The ring finger of a prosthetic hand does not pinch; it follows the stronger fingers and steadies what they hold. Its stiff core is wanted here.

- Origin on the knuckle axis, X along the first bone, Y to the back of the hand.
- It is pressed on a hardened spacer of 8.02 mm diameter with two flats 7.2 mm apart, square to Y.
- A steel plate stiffens the root sideways, held by two 2 mm rivets at (9, 0.5) and (21, 0.5).
- The fingertip lies near (71, −32.5), so that the finger curls round a handle. The core may reach 90 mm from the axis.
- A soft skin is moulded round the outer part; sharp edges would cut it.
- The spacer slips at 2.1 N·m at most.
- One core must serve right and left hands.
- 1,000 a year; light; sweat.

With no more than 2.1 N·m to carry, the core can be a flat plate. At the knuckle it is 11 mm deep with a 7.2 mm hole, and 2,100 × 5.5 / (4.76 × (11³ − 7.2³) / 12) = 30 N/mm², little for 6061-T6. A plate that is the same from both faces also serves either hand. At 1,000 a year laser cutting needs no mould.

The outline is a belt round circles: 5.5 mm radius at the knuckle, two 8 mm hollows on the palm side that give the curl, and a 2.3 mm tip. It ends about 80 mm from the axis and is still 6.7 mm deep at the outer hollow.

The hole is broached with the spacer's two flats, so the press only holds the finger in place and the flats turn it. That leaves 1.5 mm of wall at the narrowest. Rivet holes of 2.2 mm give the rivets room. Tumbling rounds the edges to 0.6 mm for the skin, and the core is anodised.

The part in build123d (millimetres):

```python
"""Ring core."""

import math
from build123d import *

CORE_T = 4.76
TUMBLED_R = 0.6


def polar(radius, angle, about=(0, 0)):
    return about[0] + radius * math.cos(math.radians(angle)), about[1] + radius * math.sin(math.radians(angle))


def bearing(start, end):
    return math.degrees(math.atan2(end[1] - start[1], end[0] - start[0]))


FINGER_SPACER_D = 8
SPACER_AF = 7.2
ROOT_R = 5.5
RING_FINGER = [(0, 0, ROOT_R), (33.5, -14, -8), (53.5, -25.5, -8), (71, -32.5, 2.3), (60, -17, 4), (37, 1.5, 4)]
RIVETS = [(9, 0.5), (21, 0.5)]
RIVET_HOLE = 2.2


def belt(circles, grow=0):
    """The outline of a belt laid anticlockwise round circles, grown all round."""
    rings = [((x, y), r + grow) for x, y, r in circles]
    normals = [bearing(a, b) - math.degrees(math.acos((ra - rb) / math.dist(a, b))) for (a, ra), (b, rb) in zip(rings, rings[1:] + rings[:1])]
    with BuildSketch() as outline:
        with BuildLine():
            for k, (centre, r) in enumerate(rings):
                before, after, (ahead, r_ahead) = normals[k - 1], normals[k], rings[(k + 1) % len(rings)]
                wrap = (after - before) % 360 if r > 0 else -((before - after) % 360)
                ThreePointArc(*[polar(r, before + wrap * part, centre) for part in (0, 0.5, 1)])
                Line(polar(r, after, centre), polar(r_ahead, after, ahead))
        make_face()
    return outline.sketch


def two_flats(d, across):
    with BuildSketch() as shape:
        Circle(d / 2)
        Rectangle(2 * d, across, mode=Mode.INTERSECT)
    return shape.sketch


def flat_piece(outline, holes, thickness, edge=0):
    """A plate about its middle plane, with round holes (at, diameter) and its outline's edges rounded."""
    with BuildPart() as plate:
        extrude(outline, thickness / 2, both=True)
        if edge:
            fillet(plate.edges().filter_by(Plane.XY), edge)
        for at, d in holes:
            with Locations(at):
                Hole(d / 2)
    return plate.part


outline = RING_FINGER

with BuildPart() as core:
    add(flat_piece(belt(outline), [(at, RIVET_HOLE) for at in RIVETS], CORE_T, TUMBLED_R))
    extrude(two_flats(FINGER_SPACER_D, SPACER_AF), CORE_T, both=True, mode=Mode.SUBTRACT)

result = core.part
```
